- Product: a robot's hollow screen mast. Its front and back are 1.2 mm steel skins, and this part closes it all round between them.
- Side view: the outer faces are 40 mm apart in the upright neck and 46 mm in the head, which leans back 24 degrees. The knee has R160 in front and R200 behind.
- Front view: 120 mm wide at the foot, flaring to 240 mm between 504 and 801 mm above the ground, through bends of R380 that round the outline's corners at 580 and 725 mm. The head's top corners are R18.
- The foot plate's top is at 331 mm, the mast's top at 935 mm. The foot's screws sit 11 mm outside the neck, so their pull enters here.
- A screen bracket is welded across the inside of the head.
- Someone may pull with 80 N at the head.
- Visible and painted, with no sharp edges. One mast a robot, 200 robots a year.

One strip runs up one side, over the top and down the other, so the visible edge has no joint except at the foot. It is laser cut, the flares are rolled, and the top corners, too tight for rolls, are bent round a former of 16 mm radius.

The knee bends in the strip's own plane, so it is cut into the blank's edges and needs no forming. The strip is 37.3 mm wide in the neck and 43.3 mm in the head. That leaves a root gap of 0.15 mm to each skin for the corner welds, which are ground afterwards.

The screws outside the neck try to bend the sides where they meet the foot. I therefore make the strip 2 mm thick, which has 2.8 times the bending section of the 1.2 mm skins, and use S355. The foot joint still needs a pull test at 80 N. The thicker edge also gives the screen bracket a firm place to weld to.

The model, in FreeCAD:

```python
"""Mast strip. One strip runs up one side, over the top and down the other. It is thicker than the skins, since it takes the pull of the foot's screws."""

import math
import FreeCAD as App
import Part
from FreeCAD import Vector

SKIN, SHEET, PLATE = 1.2, 2, 3  # gauges of covers, frame walls and frame plates
BODY_L = 695
RIM_Z = 324
DECK_T = 4
DECK_Z = RIM_Z + DECK_T
MAST_Y, MAST_DEPTH, HEAD_DEPTH, MAST_TOP, MAST_TILT, KNEE_Z, KNEE_R, BACK_KNEE_R = -335, 40, 46, 935, 24, 735, 160, 200
NECK_W, HEAD_W, FLARE_Z0, FLARE_Z1, FLARE_R, HEAD_R = 120, 240, 580, 725, 380, 18
MAST_GAP = 0.15  # root gap of the mast's corner welds
MAST_Z = DECK_Z + PLATE
HEAD_RISE = (MAST_TOP - KNEE_Z) / math.cos(math.radians(MAST_TILT))
HEAD = App.Placement(Vector(0, MAST_Y, KNEE_Z), App.Rotation(Vector(1, 0, 0), 90 - MAST_TILT))


def rounded_line(points, radii):
    """The edges of an open polyline, with a radius for each of its inner corners."""
    edges = []
    start = points[0]
    for before, corner, after, radius in zip(points, points[1:], points[2:], radii):
        u = (before - corner).normalize()
        v = (after - corner).normalize()
        half = u.getAngle(v) / 2
        reach = radius / math.tan(half)
        middle = corner + (u + v).normalize() * (radius / math.sin(half) - radius)
        edges.append(Part.LineSegment(start, corner + u * reach).toShape())
        edges.append(Part.Arc(corner + u * reach, middle, corner + v * reach).toShape())
        start = corner + v * reach
    edges.append(Part.LineSegment(start, points[-1]).toShape())
    return edges


def joined_face(first, second):
    """The face between two open lines, closed straight across their ends."""
    ends = [
        Part.LineSegment(first[0].Vertexes[0].Point, second[0].Vertexes[0].Point).toShape(),
        Part.LineSegment(first[-1].Vertexes[-1].Point, second[-1].Vertexes[-1].Point).toShape(),
    ]
    return Part.Face(Part.Wire(Part.sortEdges(first + second + ends)[0]))


def mast_line(neck, head, radius):
    """A face of the mast seen from the side, from its depths in the neck and in the head."""
    tilt = math.radians(MAST_TILT)
    knee = Vector(-HEAD_W, MAST_Y + neck, KNEE_Z - (head - neck * math.cos(tilt)) / math.sin(tilt))
    top = knee + Vector(0, math.sin(tilt), math.cos(tilt)) * (2 * HEAD_RISE)
    return rounded_line([Vector(-HEAD_W, knee.y, MAST_Z), knee, top], [radius])


def front_line(inset):
    return mast_line(inset, inset, KNEE_R - inset)


def back_line(inset):
    return mast_line(MAST_DEPTH - inset, HEAD_DEPTH - inset, BACK_KNEE_R + inset)


def mast_body(inset):
    """The flared outline, run through from front to back, with the head's top rounded square to its face."""
    neck, head = NECK_W / 2 - inset, HEAD_W / 2 - inset
    flare = math.atan2((HEAD_W - NECK_W) / 2, FLARE_Z1 - FLARE_Z0)
    lift = inset * math.tan(flare / 2)
    right, left = [
        rounded_line(
            [
                Vector(side * neck, 0, 0),
                Vector(side * neck, 0, FLARE_Z0 + lift),
                Vector(side * head, 0, FLARE_Z1 + lift),
                Vector(side * head, 0, 2 * MAST_TOP),
            ],
            [FLARE_R + inset, FLARE_R - inset],
        )
        for side in (1, -1)
    ]
    body = joined_face(right, left).extrude(Vector(0, -BODY_L, 0))

    block = Part.makeBox(2 * head, MAST_TOP, BODY_L, Vector(-head, HEAD_RISE - inset - MAST_TOP, -BODY_L / 2))
    corners = [e for e in block.Edges if e.BoundBox.ZLength > 1]
    block = block.makeFillet(HEAD_R - inset, corners)
    return body.common(block.transformed(HEAD.toMatrix()))


def mast_slice(front, back):
    sheet = joined_face(front, back).extrude(Vector(2 * HEAD_W, 0, 0))
    return sheet.common(mast_body(0))


strip = mast_slice(front_line(SKIN + MAST_GAP), back_line(SKIN + MAST_GAP))
strip = strip.cut(mast_body(SHEET)).removeSplitter()

result = strip
Part.show(result)
```
